A small gripper closes on microplates with two fingers that must move equally and oppositely. Each finger carries a rack, and one gear between them drives both. Design that gear.

Heights are measured down from the underside of the gripper's base. The racks are of bare aluminium 6061-T6, have module 0.5 and a 20° pressure angle, with pitch lines 5 mm either side of the motor's axis, and fill the height from 10 to 19 mm. The gear motor's shaft is 4 mm in diameter, ends at 18 mm, and has a flat 1.5 mm from its axis over that whole length. The motor comes down through a 12.1 mm bore in the base with the gear already fitted. Under the base the gear passes between the two finger rails, which are 11.8 mm apart and reach down to 6.5 mm.

Each finger travels 10 mm. The motor gives 0.25 N·m, 0.5 N·m at peak, shared by the two racks. The gear must come off for motor replacement. It runs dry, in a clean laboratory, and 300 are needed a year.

Pitch lines 10 mm apart at module 0.5 fix 20 teeth. The tip diameter is then 11 mm, which passes the 12.1 mm bore and the 11.8 mm between the rails.

At peak each rack takes 0.5/0.005/2 = 50 N. With an 8 mm face the tooth root sees about 50/(8 × 0.5 × 0.32) = 39 MPa, so free-cutting brass is strong enough. It also machines quickly. It does not run well dry against the racks as they are: their bare aluminium would gall, wear and shed dust in the laboratory. The racks must be made of stainless steel instead, on which brass runs dry at this light load; the gear stays as drawn. The blank is turned, drilled and reamed in one chucking, and then hobbed on an arbor through its bore, which keeps the teeth true to the bore.

The hub is 8.5 mm in diameter, just under the 8.75 mm root circle, so the hob can run out over it. It is 8 mm long and takes an M3 set screw onto the shaft's flat, with 2.2 mm of wall for the thread. The bore is 4.01 mm. The teeth are 0.04 mm thinner than nominal at the pitch circle, which gives the two meshes a little backlash so that they do not bind.

The part in CadQuery (millimetres):

```python
"""Pinion. Its axis is z, which points up; the underside of the gripper's base is at z = 365."""

import math
import cadquery as cq

SEAT = 0.01
MODULE = 0.5
PINION_TEETH = 20
PINION_Z = (346, 354)
PINION_HUB = (8.5, 8)
PITCH_R = MODULE * PINION_TEETH / 2


def mid(span):
    return (span[0] + span[-1]) / 2


base, tip, root = PITCH_R * math.cos(math.radians(20)), PITCH_R + MODULE, PITCH_R - 1.25 * MODULE


def flank(r):
    roll = math.acos(min(base / r, 1))
    return (math.pi / 2 - 0.04 / MODULE) / PINION_TEETH + math.tan(math.radians(20)) - math.radians(20) - math.tan(roll) + roll


def point(r, angle):
    return (r * math.cos(angle), r * math.sin(angle))


radii = [base + (tip - base) * k / 3 for k in range(4)]
step = 2 * math.pi / PINION_TEETH

pinion = cq.Workplane("XY", origin=(0, 0, PINION_Z[0])).moveTo(*point(base, -flank(base)))
for at in (k * step for k in range(PINION_TEETH)):
    pinion = (
        pinion
        .spline([point(r, at - flank(r)) for r in radii[1:]], includeCurrent=True)
        .lineTo(*point(tip, at + flank(tip)))
        .spline([point(r, at + flank(r)) for r in radii[-2::-1]], includeCurrent=True)
        .lineTo(*point(root, at + flank(base)))
        .lineTo(*point(root, at + step - flank(base)))
        .lineTo(*point(base, at + step - flank(base)))
    )
pinion = pinion.close().extrude(PINION_Z[1] - PINION_Z[0])

hub = (PINION_Z[1], PINION_Z[1] + PINION_HUB[1])
boss = cq.Workplane("XY", origin=(0, 0, hub[0])).circle(PINION_HUB[0] / 2).extrude(PINION_HUB[1])
bore = cq.Workplane("XY", origin=(0, 0, PINION_Z[0])).circle((4 + SEAT) / 2).extrude(hub[1] - PINION_Z[0])
screw_hole = (
    cq.Workplane("YZ", origin=(-PINION_HUB[0] / 2, 0, mid(hub)))
    .circle(3 / 2)
    .extrude(PINION_HUB[0] / 2)
)

result = pinion.union(boss).cut(bore).cut(screw_hole)
```
